- Moves 96 pistons up and down through 37 mm, with 500 N either way.
- Datum: top centre of the piston drive plate; z up. On it stands a tee 72 mm long: neck 14 wide and 2.2 high, head 22 wide and 2.3 thick. It slides in from the front when the pipetting head is changed.
- Vertical play counts as volume error: 33.2 µL per mm and channel. At most 0.1 mm.
- Guides: 8 mm rods at y ±51, in ball bushings 15 x 45 mm.
- Drive: 12 mm screw on the axis; nut body 18 x 20 mm, entering from above, M3 screws on an 18 mm square.
- A bridge stops the ram at z 67 when fully up. A 38.3 mm hole in it, on the axis, clears the nut's flange (26 mm square, 5 mm thick) and the screw heads on this.
- Fully down, the carriage floor's top is at z 16.35; its opening is 86 mm long. The pipetting head's rear wall has a 32 mm wide gap for the ram.
- Indoors, 10 to 30 °C; 300 a year.

Play in the tee turns directly into volume, so the slot is built around its two lips. They are 2.1 mm thick in the tee's 2.2 mm gap, which leaves 0.1 mm, or 3.3 µL on reversing. Pulling up, even with the load at their very edge, they see 250 x 4 / (72 x 2.1² / 6) = 19 N/mm². Their front ends are bevelled 0.7 mm to lead the tee in.

The ram is milled from aluminium 6061-T6 and anodised. It is 30 mm wide, which passes the 32 mm gap and leaves 7.5 mm of metal beside each bushing.

Its lower 18 mm is only 72 mm long and dips through the floor's opening. Above that it widens to 124 mm for the guides, and this step stays 1.65 mm above the floor at the lowest point. The upper part is 49 mm high, so the 45 mm bushings fit inside it, in 15.02 mm bores. The nut sits in an 18.5 mm bore 22 mm deep, with a 13 mm bore below for the screw.

CAD program (FreeCAD, mm):

```python
"""Ram."""

import FreeCAD as App
import Part
from FreeCAD import Vector

SLIP = 0.02
PITCH = {3: 0.5, 4: 0.7, 5: 0.8, 6: 1, 8: 1}
SIDES = (-1, 1)
SCREW_D = 12
NUT_D = 18
NUT_FLANGE = 5
NUT_HOLES = 18
TEE_L = 72
TEE_W = 22
NECK_W = 14
NECK_H = 2.2
TEE_PLAY = 0.05
TEE_SLOT_H = 3
TEE_LEAD = 0.7
LEAD_INS, LEAD_IN_DEPTH = (TEE_PLAY - TEE_SLOT_H / 2, NECK_H - TEE_PLAY + TEE_SLOT_H / 2), TEE_SLOT_H / 2 + TEE_LEAD
RAM_W = 30
RAM_L = 124
RAM_H = 67
RAM_STEP = 18
ROD_Y = 51
BUSH_D = 15


def square(a):
    return [(i * a / 2, j * a / 2) for i in SIDES for j in SIDES]


def rounds(d, z0, z1, at=((0, 0),)):
    return [Part.makeCylinder(d / 2, z1 - z0, Vector(x, y, z0)) for x, y in at]


def slab(w, d, z0, z1):
    return Part.makeBox(w, d, z1 - z0, Vector(-w / 2, -d / 2, z0))


def lead_in(y, z):
    r = LEAD_IN_DEPTH
    corners = [(y + r, z), (y, z + r), (y - r, z), (y, z - r), (y + r, z)]
    outline = Part.makePolygon([Vector(-RAM_W / 2, v, w) for v, w in corners])
    return Part.Face(outline).extrude(Vector(RAM_W, 0, 0))


def tapped_holes(d, length, z, at):
    """Threads that run two pitches past these screws, with the tap drill two more."""
    threads = rounds(d, z - length - 2 * PITCH[d], z, at)
    drills = rounds(d - PITCH[d], z - length - 4 * PITCH[d], z, at)
    return threads + drills


ram = slab(RAM_W, TEE_L, TEE_PLAY, RAM_STEP)
ram = ram.fuse(slab(RAM_W, RAM_L, RAM_STEP, RAM_H)).removeSplitter()
ram = ram.cut(slab(NECK_W + 1, TEE_L, 0, NECK_H))
ram = ram.cut(slab(TEE_W + 1, TEE_L, NECK_H - TEE_PLAY, NECK_H - TEE_PLAY + TEE_SLOT_H))
for z in LEAD_INS:
    ram = ram.cut(lead_in(-TEE_L / 2, z))  # bevels the lips, which lead the tee in

holes = rounds(NUT_D + 0.5, RAM_H - 22, RAM_H)
holes += rounds(SCREW_D + 1, 0, RAM_H)
holes += rounds(BUSH_D + SLIP, 0, RAM_H, [(0, s * ROD_Y) for s in SIDES])
holes += tapped_holes(3, 12, RAM_H + NUT_FLANGE, square(NUT_HOLES))  # Flange screw
for hole in holes:
    ram = ram.cut(hole)

result = ram.removeSplitter()
Part.show(result)
```
